- Stands at the end of a machining centre and holds six plastic forks, from which the spindle fetches its tools.
- Datum: centre of the screw pattern on an upright steel tab; x out from its face, y across, z up.
- Tab: 130 mm wide at its top, which is at z = 50; four M6 threads at y = ±17, z = ±30.
- Tool axes: x = 110, y = -157.5 to 217.5 in steps of 75.
- Each fork is 66 mm wide and lies with its underside at z = 211. Two M5 screws hold it from above, 52 mm behind the tool axis and 36 mm apart.
- Tools, 50 mm in diameter, hang below the forks and need free space.
- Load: six tools of 3 kg, and a 100 N pull as one is taken.
- Chips and mist; 40 a year.

Six forks need one level shelf, carried from a narrow tab. A single bend gives shelf and upright in one piece without weld distortion, so the forks stay in line. I laser cut 6 mm S235, fold it, tap it and powder coat it.

The shelf is 441 mm wide, just covering six forks, and 72 mm deep. That supports the forks round their screws at x = 58 and still leaves 13 mm to the hanging tools. At 6 mm, the plate holds an M5 thread more than one diameter deep.

The upright tapers from the full width to 130 mm at the tab. It leans to one side because the tools' middle is 30 mm off the tab's.

The tools give 6 x 3 x 9.81 x 0.110 = 19 N m. The pull adds 100 x 0.181 = 18 N m at the upper screws. There 139 mm of width is left beside the holes: 37,500 / (139 x 6² / 6) = 45 N/mm².

The model, in FreeCAD:

```python
"""Tool rack."""

import math

import FreeCAD as App
import Part
from FreeCAD import Vector

RIGHT = Vector(1, 0, 0)
BACK = Vector(0, 1, 0)
UP = Vector(0, 0, 1)


def row(count, pitch, middle=0):
    return [middle + (k - (count - 1) / 2) * pitch for k in range(count)]


def grid(us, vs):
    return [(u, v) for u in us for v in vs]


CLEAR = {3: 3.4, 4: 4.5, 5: 5.5, 6: 6.6, 8: 9, 10: 11}
BED_W = 950
UPPER_W = 250
UPPER_YS = (135, BED_W - UPPER_W / 2)
WELL_Y0, WELL_Y1 = UPPER_YS[0] + UPPER_W / 2, UPPER_YS[1] - UPPER_W / 2
WELL_Y = (WELL_Y0 + WELL_Y1) / 2
BRIDGE_Z = 830
BRIDGE_TAB = (130, 50)
BRIDGE_HOLES = grid(row(2, 34), row(2, 60))
STORE_Y = WELL_Y - 30
STORE_Z = 1055
STORE_T = 6
POCKET_YS = row(6, 75)
FORK_T, FORK_W, FORK_HOLES, STORE_REACH = 6, 66, grid([52], row(2, 36)), 110
GROOVE_Z = -11.1
FORK_Z = GROOVE_Z - FORK_T / 2 + 0.2


def holes(way, points, diameter, depth):
    """Holes from the face that looks that way."""
    return [Part.makeCylinder(diameter / 2, depth, Vector(*p), -way) for p in points]


def folded(reach, top, bottom, y, thickness, radius):
    """The section of a folded sheet: a flange along the top, a web down from it at x = 0."""
    outer = radius + thickness
    cx, cz = outer, top - outer

    def at(x, z):
        return Vector(x, y, z)

    def bend(r):
        d = r * math.sqrt(0.5)
        return Part.Arc(at(cx, cz + r), at(cx - d, cz + d), at(cx - r, cz)).toShape()

    return Part.Face(Part.Wire([
        Part.makeLine(at(reach, top), at(cx, top)),
        bend(outer),
        Part.makeLine(at(0, cz), at(0, bottom)),
        Part.makeLine(at(0, bottom), at(thickness, bottom)),
        Part.makeLine(at(thickness, bottom), at(thickness, cz)),
        bend(radius).reversed(),
        Part.makeLine(at(cx, top - thickness), at(reach, top - thickness)),
        Part.makeLine(at(reach, top - thickness), at(reach, top)),
    ]))


top, half = STORE_Z + FORK_Z - BRIDGE_Z, POCKET_YS[-1] + FORK_W / 2
offset, waist = WELL_Y - STORE_Y, BRIDGE_TAB[0] / 2
rack = folded(STORE_REACH - 38, top, -50, offset - half, STORE_T, 8).extrude(BACK * (2 * half))

cuts = []
for s in (-1, 1):
    corners = [(offset + s * half, top - 50), (s * waist, 20), (s * waist, -50), (offset + s * half, -50)]
    outline = Part.makePolygon([Vector(0, y, z) for y, z in corners + corners[:1]])
    cuts.append(Part.Face(outline).extrude(RIGHT * STORE_T))
cuts += holes(RIGHT, [(STORE_T, y, z) for y, z in BRIDGE_HOLES], CLEAR[6], STORE_T)
cuts += holes(UP, [(STORE_REACH - x, offset + pocket + y, top) for pocket in POCKET_YS for x, y in FORK_HOLES], 5, STORE_T)

result = rack.cut(cuts).removeSplitter()
Part.show(result)
```
